Design the panel that joins two side panels into a hood and closes the cabinet's top. The finished hood slides on from behind, over insulation that lies 21 mm below this panel's upper face.

Heights below are measured down from that face, x to the right from the centre line. The side walls are 678 mm apart inside. Their top flanges lie on the panel and reach in to x ±320; so do their rear flanges, in the plane of the panel's rear end. From the front frame's rear face to the rear panel is 626.5 mm.

The frame's screws arrive 9 mm down: M5 at x ±160, M3 at x ±312. One M4 screw from the rear panel arrives 8 mm down at x 0. Two nuts, 8.7 mm across, stand 2 mm proud behind the frame at x −326.5 and −309.5; their tops are 14.6 mm down.

With the door at 90°, its upper hinge, at x 342 and 39 mm down, pulls the frame forward with 90 N. Yearly need: 1,500, for indoor use.

A flat sheet with a flange at each end does this job: the front flange holds the frame, the rear one the rear panel. It is 1 mm DC01, laser-cut, bent and powder-coated after the hood is welded.

The sheet is 670 mm wide. That gives 15 mm of overlap under each side flange for spot welds and stays 4 mm clear of the side walls, where their bends are.

Both flanges are 16 mm deep, so the front one passes over the insulation with 5 mm to spare. Self-clinching nuts in the flanges take the screws, since nobody can reach inside once the hood is on. The hinge pulls 30 mm outside the right-hand M3 screw, so that screw takes more than the whole load: with the M5 next to it as the pivot, 90 × 182 / 152 = 108 N. An M3 screw carries over 1 kN. The flange lies flat against the frame, which keeps it from turning, so its bend sees 108 × 7 / 2 = 378 N·mm over some 20 mm of length. That is 113 MPa, and DC01 yields at 140 MPa or more.

The rear flange is only 600 mm long, because the sides' own rear flanges need the corners. At the front left, a notch 2 mm deep in the flange's lower edge clears the two nuts behind the frame.

The part in FreeCAD (millimetres):

```python
"""Top panel."""

import FreeCAD as App
import Part
from FreeCAD import Vector

WIDTH, HEIGHT, BACK, FOOT_H = 680, 850, 628, 24
THIN, THICK = 1, 1.5  # sheet gauges
MID, TOP = FOOT_H + HEIGHT / 2, FOOT_H + HEIGHT
FLANGE = 20
DOME_X, DOME_ZS = 160, (35, 864)
CORNER_X = 312
CLINCH = {3: (4.2, 6.3, 1.5), 4: (5.4, 7.9, 2), 5: (6.4, 8.7, 2)}  # self-clinching nuts by thread: shank, body, height
STRIKER_X = -318
ROLLER_OUT = 396
ROLLER_DROP = 6
REAR_SCREW_Z = 865


def rounded_block(w, h, height, z, r):
    """A block centred in x and y, standing at z, with its lower edges along x rounded."""
    block = Part.makeBox(w, h, height, Vector(-w / 2, -h / 2, z))
    edges = [e for e in block.Edges if abs(e.CenterOfMass.z - z) < 1e-6 and abs(e.CenterOfMass.x) < 1e-6]
    return block.makeFillet(r, edges)


depth = BACK - THICK
sheet_z = TOP - THIN  # the panel lies upside down: its z counts down from here

# sheet with a flange at the front and the rear, inside bend radius of one thickness
panel = rounded_block(WIDTH - 10, depth, 16, 0, 2 * THIN)
panel = panel.cut(rounded_block(WIDTH + 10, depth - 2 * THIN, 20, THIN, THIN))

cuts = []
for s in (-1, 1):  # room for the sides' rear flanges
    cuts.append(Part.makeBox(4 * FLANGE, 8, 40, Vector(s * WIDTH / 2 - 2 * FLANGE, -depth / 2 - 4, -20)))

# nut seats: thread, x, front (1) or rear (-1) flange, height in the cabinet
nuts = [(3, x, 1, DOME_ZS[1]) for x in (-CORNER_X, CORNER_X)]
nuts += [(4, 0, -1, REAR_SCREW_Z)]
nuts += [(5, x, 1, DOME_ZS[1]) for x in (-DOME_X, DOME_X)]
for d, x, side, z in nuts:
    start = Vector(x, side * depth / 2 - 5, sheet_z - z)
    cuts.append(Part.makeCylinder(CLINCH[d][0] / 2, 10, start, Vector(0, 1, 0)))

# room for the two nuts behind the frame
striker_z = sheet_z - (MID + ROLLER_OUT + ROLLER_DROP)
cuts.append(Part.makeBox(40, 10, 16, Vector(STRIKER_X - 20, (BACK + THICK) / 2 - 5, striker_z - 8)))

result = panel.cut(cuts).removeSplitter()
Part.show(result)
```
